To show a 100 mm wafer to the eye, a wafer loader lifts it on a small vacuum chuck, tilts it by 20° and spins it at 60 rpm.
- The wafer is 0.525 mm thick, weighs 0.1 N and may be touched only on its back.
- The chuck sits on a hub 18 mm across. In the hub's top is an M6 thread, 7.5 mm deep, through whose middle the suction arrives. An O-ring, 8 mm inside and 1 mm thick, lies round it in a bed 0.78 mm deep.
- On its way up, the chuck passes through a 25 mm opening in a blade and needs at least 1 mm of room all round.
- When down, it must stay at least 1 mm below that blade, whose underside is 4.5 mm above the hub.
- Suction is at least 55 kPa.
- It is wiped with isopropanol in a clean room.
- We need 120 a year.

The blade's opening limits the diameter. At 22 mm the chuck has 1.5 mm of room all round, and its 3 mm thick disc stays 1.5 mm below the blade when down.

I turn disc and stud in one piece from stainless steel 303, which stands isopropanol, and lap the face flat so that the wafer seals and lies true. The M6 stud has an undercut behind its thread, so the disc seats fully on the hub and squeezes the O-ring. A 2 mm hole through the stud brings the suction up.

Three ring grooves, 1.3 mm wide and 0.4 mm deep, spread it over the face, and one straight groove links them to the hole. Together they cover about 165 mm²: 55 kPa × 165 mm² = 9 N, while the tilted wafer pulls sideways with only 0.1 N × sin 20° = 0.03 N. The lands between the grooves support the wafer, and the outer one, 1.2 mm wide, seals.

The model, in build123d:

```python
"""Chuck. z = 0 is the face under the wafer; the hub's top is at z = -3."""

import math
from build123d import *

UNDERCUT = {4: 1.3, 5: 1.6, 6: 1.6}
CHUCK_D = 22
CHUCK_T = 3
CHUCK_GROOVE = 0.4
UP = (0, 0, 1)
DOWN = (0, 0, -1)
CUT = Mode.SUBTRACT


def drill(points, way, d, depth):
    add([Solid.make_cylinder(d / 2, depth, Plane(p, z_dir=way)) for p in points], mode=CUT)


def outline(points):
    """A face through (u, v) or (u, v, corner radius)."""
    turning = sum(a[0] * b[1] - a[1] * b[0] for a, b in zip(points, [*points[1:], points[0]]))
    face = Face(Wire.make_polygon([p[:2] for p in (points if turning > 0 else points[::-1])]))
    for r in {p[2] for p in points if len(p) > 2}:
        face = face.fillet_2d(r, [v for v in face.vertices() if any(p[2:] == (r,) and math.dist(p[:2], (v.X, v.Y)) < 1e-6 for p in points)])
    return face


def prism(axis, section, ends, mode=Mode.ADD):
    """Extrudes a section along an axis. Its coordinates are (y, z) for X, (x, z) for Y and (x, y) for Z."""
    plane = {"X": Plane.YZ.offset(min(ends)), "Y": Plane.XZ.offset(-max(ends)), "Z": Plane.XY.offset(min(ends))}[axis]
    extrude(plane * (outline(section) if isinstance(section, list) else section), amount=abs(ends[1] - ends[0]), dir=plane.z_dir, mode=mode)


def slots(middles, length, width, angle=0):
    with BuildSketch() as sketch:
        with Locations(*middles):
            SlotOverall(length, width, rotation=angle)
    return sketch.sketch


def turned(profile, mode=Mode.ADD, about=(0, 0)):
    """Revolves (radius, z) points about an upright axis."""
    revolve(Pos(*about) * (Plane.XZ * outline(profile)), Axis((*about, 0), UP), mode=mode)


def stepped(start, *steps, edge=0.3):
    """A shaft from z = start through (diameter, z) steps, chamfered at both ends."""
    points, z = [], start
    for d, end in steps:
        points, z = points + [(d / 2, z), (d / 2, end)], end
    first, last = points[0][0], points[-1][0]
    turned([(0, start), (first - edge, start), (first, start + edge), *points[1:-1], (last, z - edge), (last - edge, z), (0, z)])


def chuck_blank():
    with BuildPart() as blank:
        stepped(-9, (6, -CHUCK_T - UNDERCUT[6]), (4.6, -CHUCK_T), (CHUCK_D, 0), edge=0.5)
        drill([(0, 0, 0)], DOWN, 2, 9)
    return blank.part


blank = chuck_blank()
with BuildPart() as chuck:
    add(blank)
    for r in (3, 5.5, 8):
        turned([(r, 0), (r, -CHUCK_GROOVE), (r + 1.3, -CHUCK_GROOVE), (r + 1.3, 0)], CUT)
    prism("Z", slots([(0, 0)], 18, 1.3), (-CHUCK_GROOVE, 0), CUT)

result = chuck.part
```
